Design the upper surface of a drone's right outer wing panel. Measure x outward from the centreline and y aft.

- It runs from the wing joint at x = 436.3 to the tip piece at x = 1,130, and meets a lower skin at the nose and trailing edge.
- Section: four-digit, 11.5% thick, 2.5% camber at 40% of the chord. Nose at y = 5 and chord 220 mm at x = 436; y = 17 and 160 mm at x = 1,130; straight between.
- Ribs, a foam core under most of the surface and a hinge strip will be fitted beneath and bonded to it.
- An aileron turns on a line from (609, 173), running outward and 4° forward. With its hinge eyes it reaches from 4.3 mm inboard of that point to 487.9 mm outboard. Its nose radius is 5 mm.
- A servo arm, 13 mm long, stands through the skin 50 mm ahead of the hinge at that point and swings 20° each way. Arm and rod end are 7 mm wide.
- A probe block replaces the nose from x = 994 to 1,038, 12 mm deep.
- Gust load on the panel: 250 N. Rain and sun. 150 a year.

With foam under most of the surface, the skin only has to hold the aerofoil's shape and spread 250 N into the core. Polycarbonate of 0.9 mm does that at about 120 g, and takes knocks that would crack a brittle skin. It is formed over a plug, trimmed on a router and painted. Parting the wing at its nose and trailing edge lets each skin lift off its plug.

The openings are routed after forming:
- The aileron's recess begins 7 mm ahead of the hinge, 2 mm clear of the surface's nose. It is 496 mm long, which leaves 2 mm beyond the hinge eyes at each end.
- A slot of 10 × 25 mm, 50 mm ahead of the hinge, lets the servo's arm swing. It is offset 2 mm outboard, towards the rod.
- A notch of 44 × 12 mm in the leading edge takes the probe block.

Outboard of the aileron the skin runs on to the trailing edge, and so supports the tip's joint.

The model, in CadQuery:

```python
"""Right outer upper skin.

It is drawn on the left and mirrored at the end, so that outward is -x in the result; y runs aft, and z up from the chord plane.
"""

import math
import cadquery as cq

BUTT = 0.08  # half the adhesive line between upper and lower skin
JOINT_X = 436
TIP_X = 1130
ROOT_EDGE_Y, TIP_EDGE_Y = 5, 17
ROOT_CHORD, TIP_CHORD = 220, 160
WING_FOIL = (0.115, 0.025)  # thickness and camber, as shares of the chord
SKIN = 0.9
JOINT_GAP = 0.6
PROBE_X = 1016
PROBE_BLOCK = (44, 12, 24)
FLAP_CHORD = 40
FLAP_GAP = 7
FLAP_PLAY = 0.3
FLAP_MARGIN = 2
AILERON_HORN_X = 609
AILERON_HALF_L = 240
HORN_T = 1.9
KNUCKLE_T = 3
LINK_L = 50
ARM_SLOT, ARM_SLOT_X = (10, 25), 2
AILERON_KNUCKLES = [-HORN_T / 2 - FLAP_PLAY - KNUCKLE_T / 2,
                    *(HORN_T / 2 + k * AILERON_HALF_L + (2 * k - 1) * (FLAP_PLAY + KNUCKLE_T / 2) for k in (1, 2))]
CUT_H = 60


def between(a, b, share):
    return a + (b - a) * share


def foil_point(share, chord, foil):
    """A point on the upper side of a four-digit aerofoil with a blunt trailing edge."""
    thickness, camber = foil
    half = 5 * thickness * chord * (0.2969 * share ** 0.5 - 0.126 * share - 0.3516 * share ** 2 + 0.2843 * share ** 3 - 0.1036 * share ** 4)
    arch = (0.8 * share - share ** 2) / 0.16 if share < 0.4 else (0.2 + 0.8 * share - share ** 2) / 0.36
    return cq.Vector(share * chord, camber * chord * arch + half + share * SKIN + BUTT)


def foil_line(edge_y, chord, foil, wall=0):
    """The upper side of an aerofoil from its nose aft, as (y, z), moved inward by a wall."""
    points = []
    for k in range(25):
        share = (1 - math.cos(math.pi * k / 24)) / 2
        if k == 0:
            inward = cq.Vector(1, 0)
        elif k == 24:
            inward = cq.Vector(0, -1)
        else:
            run = (foil_point(share + 1e-4, chord, foil) - foil_point(max(share - 1e-4, 0), chord, foil)).normalized()
            inward = cq.Vector(run.y, -run.x)
        point = foil_point(share, chord, foil) + inward * wall
        points.append((point.x + edge_y, point.y))
    return points


def wing_station(x):
    """Leading edge, chord and aerofoil of the wing."""
    share = max(x - JOINT_X, 0) / (TIP_X - JOINT_X)
    return between(ROOT_EDGE_Y, TIP_EDGE_Y, share), between(ROOT_CHORD, TIP_CHORD, share), WING_FOIL


def skin(ends, station_at):
    """The upper skin between two places along the span."""
    sections = []
    for x in (between(*ends, k / 6) for k in range(7)):
        outside, inside = foil_line(*station_at(x)), foil_line(*station_at(x), SKIN)
        section = (
            cq.Workplane("YZ", origin=(x, 0, 0))
            .spline(outside)
            .lineTo(*inside[-1])
            .spline(inside[-2::-1], includeCurrent=True)
            .close()
        )
        sections.append(section.val())
    return cq.Workplane(obj=cq.Solid.makeLoft(sections))


def hinge_y(station):
    return station[0] + station[1] - FLAP_CHORD


AILERON_PLAN = cq.Plane(
    origin=(AILERON_HORN_X, hinge_y(wing_station(AILERON_HORN_X)), 0),
    xDir=(TIP_X - JOINT_X, TIP_EDGE_Y + TIP_CHORD - ROOT_EDGE_Y - ROOT_CHORD, 0),
    normal=(0, 0, 1),
)
OUTER_SKIN_X = (JOINT_X + JOINT_GAP / 2, TIP_X)
PROBE_STATION = wing_station(PROBE_X)

# The recess for a control surface and, on the side of the linkage, the slot for its servo's arm.
flap_recess = (
    cq.Workplane(AILERON_PLAN)
    .center((AILERON_KNUCKLES[0] + AILERON_KNUCKLES[-1]) / 2, -FLAP_GAP)
    .box(AILERON_KNUCKLES[-1] - AILERON_KNUCKLES[0] + KNUCKLE_T + 2 * FLAP_MARGIN, 2 * FLAP_CHORD, CUT_H,
         centered=(True, False, True))
    .edges("|Z")
    .fillet(FLAP_MARGIN)
)
arm_slot = (
    cq.Workplane(AILERON_PLAN)
    .center(ARM_SLOT_X, -LINK_L)
    .box(*ARM_SLOT, CUT_H)
    .edges("|Z")
    .fillet(2)
)

probe_recess = (
    cq.Workplane("XY", origin=(PROBE_X, PROBE_STATION[0], 0))
    .box(PROBE_BLOCK[0], 2 * PROBE_BLOCK[1], CUT_H)
    .edges("|Z")
    .fillet(2)
)

piece = skin(OUTER_SKIN_X, wing_station).cut(flap_recess).cut(arm_slot).cut(probe_recess)

result = piece.mirror("YZ")
```
